A two-wheeled maze robot rests its nose or tail on a free-rolling ball. Design the holder for that ball; each robot has two, so 800 a year.

The ball is acetal, 10 mm across. The holder goes into a 14 mm round hole in an acrylic deck, 3 ± 0.15 mm thick, from below. Take the deck's underside as z = 0: the floor is at z = -4.5, and the ball's lowest point must be at z = -3.9, so that the driven wheels always keep contact.

One ball may carry the whole robot, 3.5 N, upward into the deck. When the robot is picked up, neither ball nor holder may drop out. Above the deck, stay within 17 mm diameter and 14 mm height, because a battery and a sensor are close by. Assembly should need no tools and no loose fasteners.

Ball and holder both have to snap in, so the material must spring. I mould it in polypropylene; printed jaws this thin could split between layers.

A 16 mm flange, 1 mm thick, bears on the deck's underside and takes the 3.5 N. Two tongues carry barbs 14.8 mm across, 0.4 mm over the hole's edge on each side. They catch at z = 3.3, so they latch even over a 3.15 mm sheet.

The ball's seat is 10.2 mm across, with its centre at z = 1.1. Its mouth is 9.7 mm, so each side gives 0.15 mm as the ball goes in. Two slits part the cup into jaws that can do this. The neck is 13.8 mm, so the deck's hole leaves 0.1 mm a side and keeps the jaws shut afterwards.

The round walls have about 1° of draft, and the slits give the core access to the barbs. The flanks of the slits and tongues have 1° too, 0.16 mm over the slits' 9 mm, so that the gaps widen toward the flange; parallel to the draw, they would scrape along the core. The ball's seat is an undercut, 0.25 mm a side behind its mouth. The mould must part at the flange's lower face, so that the jaws are free to spring off the core once the upper half is away. So the flange's edge is 16 mm across at the lower face and narrows upward by its 1°; narrower below, it would be an undercut of 0.02 mm in the upper half. The mould therefore needs no slides. The hollow stem stands 9.5 mm above the deck.

The model, in FreeCAD:

```python
"""Caster socket. The flange carries the deck, two barbed tongues keep it in its hole, and the hole keeps the jaws shut on the ball."""

import math
import FreeCAD as App
import Part
from FreeCAD import Vector

DECK_T = 3
DECK_STRAY = 0.15  # extruded sheet to ISO 7823-2; cast sheet strays too far for the casters
LOWER_Z = 4.5
CASTER_NECK_D, CASTER_WAIST_D, CASTER_TOP_D, CASTER_STEM_H = 13.8, 13.2, 12.9, 9.5
CASTER_BAND_Z, CASTER_WAIST_Z, CASTER_STEP_Z, CASTER_STEP, CASTER_RIM = 4.5, 6, 10, 0.15, 0.7
CASTER_FLANGE_D = 16
CASTER_FLANGE_T = 1
CASTER_WALL = 0.8
CASTER_WELL_Z = 4.8
CASTER_MOUTH_D, CASTER_DRAFT = 9.7, 1
CASTER_SLIT_R, CASTER_SLIT_ARC, CASTER_SLIT_Z = 4.4, 50, 8  # they part the cup into two jaws, and free the tongues
CASTER_TONGUE_ARC, CASTER_TONGUE_T, CASTER_BARB_D, CASTER_BARB_LAND = 32, 1, 14.8, 0.3
CASTER_CATCH_Z = DECK_T + 2 * DECK_STRAY
BALL_D, BALL_PLAY = 10, 0.1
BALL_LIFT = 0.6  # sheet, cradle and tyre stray 0.15, 0.2 and 0.1, so the wheels always bear; it leans on the rear ball
BALL_Z = BALL_D / 2 + BALL_LIFT
X_AXIS, Z_AXIS = Vector(1, 0, 0), Vector(0, 0, 1)


def lean(height):
    """The draft of a moulded wall of the caster."""
    return height * math.tan(math.radians(CASTER_DRAFT))


def section(outline):
    """A face in the XZ plane, from its (radius, height) corners."""
    points = [Vector(r, 0, z) for r, z in outline]
    return Part.Face(Part.makePolygon(points + points[:1]))


def caster_sectors(outline, arc, spread):
    """A section, turned through this arc on two opposite sides of the caster. The arc holds at the slits' upper end; below it each flank spreads by this angle."""
    size = 4 * CASTER_FLANGE_D
    sector = section(outline).rotated(Vector(), Z_AXIS, -arc).revolve(Vector(), Z_AXIS, 2 * arc)
    # Turned too far, and trimmed to its leaning flanks
    for side, edge in ((-1, -size), (1, 0)):
        turn = App.Placement(Vector(), App.Rotation(Z_AXIS, side * arc / 2))
        tilt = App.Placement(Vector(0, 0, CASTER_SLIT_Z), App.Rotation(X_AXIS, side * spread))
        box = Part.makeBox(size, size, size, Vector(0, edge, -size / 2))
        sector = sector.cut(box.transformed((turn * tilt).toMatrix()))
    return Part.makeCompound([sector, sector.rotated(Vector(), Z_AXIS, 180)])


def caster_barb():
    """The outside of a tongue, from the barb's edge up to its root in the tapered stem."""
    barb, waist = CASTER_BARB_D / 2, CASTER_WAIST_D / 2
    taper = (waist - CASTER_TOP_D / 2) / (DECK_T + CASTER_STEM_H - CASTER_WAIST_Z)
    return [(barb, CASTER_CATCH_Z), (barb - lean(CASTER_BARB_LAND), CASTER_CATCH_Z + CASTER_BARB_LAND), (waist, CASTER_WAIST_Z), (waist - taper * (CASTER_SLIT_Z - CASTER_WAIST_Z), CASTER_SLIT_Z)]


top, centre, seat = DECK_T + CASTER_STEM_H, BALL_Z - LOWER_Z, BALL_D / 2 + BALL_PLAY
neck, flange, mouth, bore = CASTER_NECK_D / 2, CASTER_FLANGE_D / 2, CASTER_MOUTH_D / 2, CASTER_TOP_D / 2 - CASTER_RIM
step = bore - lean(top - CASTER_STEP_Z)
lip_z, root = centre - math.sqrt(seat ** 2 - mouth ** 2), caster_barb()[-1][0] - CASTER_TONGUE_T
slits = caster_sectors([(CASTER_SLIT_R, 0), (CASTER_SLIT_R, -top), (2 * flange, -top), (2 * flange, CASTER_SLIT_Z), (CASTER_SLIT_R + lean(CASTER_SLIT_Z), CASTER_SLIT_Z)], CASTER_SLIT_ARC, CASTER_DRAFT)
# The slits spare the tongues in the stem's wall, and the barbs stand out from them below the waist
tongues = caster_sectors([(root, CASTER_SLIT_Z), (neck - CASTER_TONGUE_T, CASTER_CATCH_Z), (2 * flange, CASTER_CATCH_Z), (2 * flange, CASTER_SLIT_Z)], CASTER_TONGUE_ARC, -CASTER_DRAFT)
barbs = caster_sectors([*caster_barb()[:3], (neck - CASTER_TONGUE_T / 2, CASTER_CATCH_Z)], CASTER_TONGUE_ARC, -CASTER_DRAFT)

socket = section([
    (seat, -CASTER_FLANGE_T), (flange, -CASTER_FLANGE_T), (flange - lean(CASTER_FLANGE_T), 0), (neck, 0), (neck - lean(CASTER_BAND_Z), CASTER_BAND_Z),
    (CASTER_WAIST_D / 2, CASTER_WAIST_Z), (CASTER_TOP_D / 2, top), (bore, top), (step, CASTER_STEP_Z), (step - CASTER_STEP, CASTER_STEP_Z),
    (step - CASTER_STEP - lean(CASTER_STEP_Z - CASTER_WELL_Z), CASTER_WELL_Z), (0, CASTER_WELL_Z), (0, lip_z), (mouth, lip_z),
]).revolve(Vector(), Z_AXIS, 360)
socket = socket.fuse(Part.makeSphere(seat + CASTER_WALL, Vector(0, 0, centre), Z_AXIS, 0, 90, 360)).removeSplitter()
socket = socket.cut(Part.makeSphere(seat, Vector(0, 0, centre)))
socket = socket.cut(slits.cut(tongues))
socket = socket.fuse(barbs).removeSplitter()

result = socket
Part.show(result)
```
